The base of a floor-standing tile cutter carries the tile and closes the force loop when the tile is snapped: up to 2000 N presses down along its centre line, while two posts pull up at the ends. Measure from the middle of its top face, x along the cut. Each post stands on two M8 screws at x = ±600, y = ±28, whose nuts are tightened from below. Foam pads, 5 mm thick and 79 mm wide, lie from x = −501 to 549 on both sides of a narrow ridge, level with it, over which the tile breaks. A notch in each post's foot, 6 mm wide and 5.4 mm high, lets the ridge run on beneath it. A flat-bottomed fence covers x = −501 to −574 and accepts 7 mm of the ridge at its face; its M6 screws are at x = −516, y = ±55. On each long side, M6 screws at x = −231 and −189, 13.5 mm below the top, hold an arm bracket. Mass matters, sites are wet, and 8,000 are needed a year.

The base must be long, stiff in bending and light, with the same section throughout, so it is extruded in aluminium 6063-T6, sawn to 1250 mm and powder coated. It is 190 mm wide and 25 mm high.

An 87 mm wide box with two closed cells runs under the ridge and the post screws. The box alone gives 87 × 25³/12 − 2 × 39 × 16.5³/12 = 84,000 mm⁴. Its top is 4.5 mm thick where the posts clamp; most other walls are 3 mm. Holes of 22 mm in its floor let a socket reach the post nuts.

The ridge is part of the extrusion, 4 mm wide and 5 mm high, so it is level with the pads and can't come loose. It is milled away from x = −508 to −576, where the fence must lie flat. The fence and bracket screws pass through single 3 mm walls outside the box, so their nuts can be reached from the open underside.

The model, in CadQuery:

```python
"""Base."""

import cadquery as cq

CLEAR_M6 = 6.6
CLEAR_M8 = 9
BASE_L, BASE_W, BASE_H, BASE_WALL, DECK_Z = 1250, 190, 25, 3, 29
BOX_W, DECK_T, BOX_FLOOR, BOX_ACCESS = 87, 4.5, 4, 22  # two closed cells under the posts, with holes for a socket spanner
RIDGE_W = 4
PAD_T = 5
RIDGE_GAP = (-7, -75)  # from the fence's face: the ridge is cut away under the fence
POST_X = 600
POST_SCREW_Y = 28
FENCE_X = -501
FENCE_SCREW_X = -15
FENCE_SCREW_Y = 55
ARM_X = -210
ARM_Z = 6
ARM_TUBE = 20
ARM_TOP = ARM_Z + ARM_TUBE
BRACKET_R = 3
BRACKET_WEB = 15
BRACKET_SCREW_X = 21
BRACKET_Z = ARM_TOP - BRACKET_R - BRACKET_WEB / 2


def bar(width, bottom, top):
    """A rectangular bar along the whole base."""
    return (
        cq.Workplane("YZ")
        .center(0, (bottom + top) / 2)
        .rect(width, top - bottom)
        .extrude(BASE_L / 2, both=True)
    )


def is_small_round(edge):
    """The lower edges and inner corners of the channel and its box."""
    c = edge.Center()
    return c.z < -BASE_WALL + 0.1 and (abs(c.y) < BASE_W / 2 - 1 or c.z < -BASE_H + 1)


base = (
    bar(BASE_W, -BASE_H, 0)
    .edges("|X and >Z")
    .fillet(BASE_WALL)
    .cut(bar(BASE_W - 2 * BASE_WALL, -BASE_H - BASE_WALL, -BASE_WALL))
    .union(bar(BOX_W, -BASE_H, 0))
    .edges("|X")
    .filter(is_small_round)
    .fillet(1)
)

cells = (
    cq.Workplane("YZ")
    .center(0, -(DECK_T + BASE_H - BOX_FLOOR) / 2)
    .rarray((BOX_W - BASE_WALL) / 2, 1, 2, 1)
    .rect((BOX_W - 3 * BASE_WALL) / 2, BASE_H - DECK_T - BOX_FLOOR)
    .extrude(BASE_L / 2, both=True)
    .edges("|X")
    .fillet(1.5)
)
ridge = bar(RIDGE_W, -1, PAD_T).edges("|X and >Z").fillet(1.5)
base = base.cut(cells).union(ridge)

post_holes = (
    cq.Workplane("XY")
    .rarray(2 * POST_X, 2 * POST_SCREW_Y, 2, 2)
    .circle(CLEAR_M8 / 2)
    .extrude(-2 * DECK_T)
)
access_holes = (
    cq.Workplane("XY", origin=(0, 0, -BASE_H))
    .rarray(2 * POST_X, 2 * POST_SCREW_Y, 2, 2)
    .circle(BOX_ACCESS / 2)
    .extrude(2 * BOX_FLOOR)
)
ridge_gap = cq.Workplane("XY", origin=(FENCE_X + sum(RIDGE_GAP) / 2, 0, 0)).box(
    RIDGE_GAP[0] - RIDGE_GAP[1], 2 * RIDGE_W, PAD_T, centered=(True, True, False)
)
fence_holes = (
    cq.Workplane("XY", origin=(FENCE_X + FENCE_SCREW_X, 0, 0))
    .rarray(1, 2 * FENCE_SCREW_Y, 1, 2)
    .circle(CLEAR_M6 / 2)
    .extrude(-2 * BASE_WALL)
)
base = base.cut(post_holes).cut(access_holes).cut(ridge_gap).cut(fence_holes)

for side in (-1, 1):
    bracket_holes = (
        cq.Workplane("XZ", origin=(ARM_X, side * BASE_W / 2, BRACKET_Z - DECK_Z))
        .rarray(2 * BRACKET_SCREW_X, 1, 2, 1)
        .circle(CLEAR_M6 / 2)
        .extrude(side * 2 * BASE_WALL)
    )
    base = base.cut(bracket_holes)

result = base
```
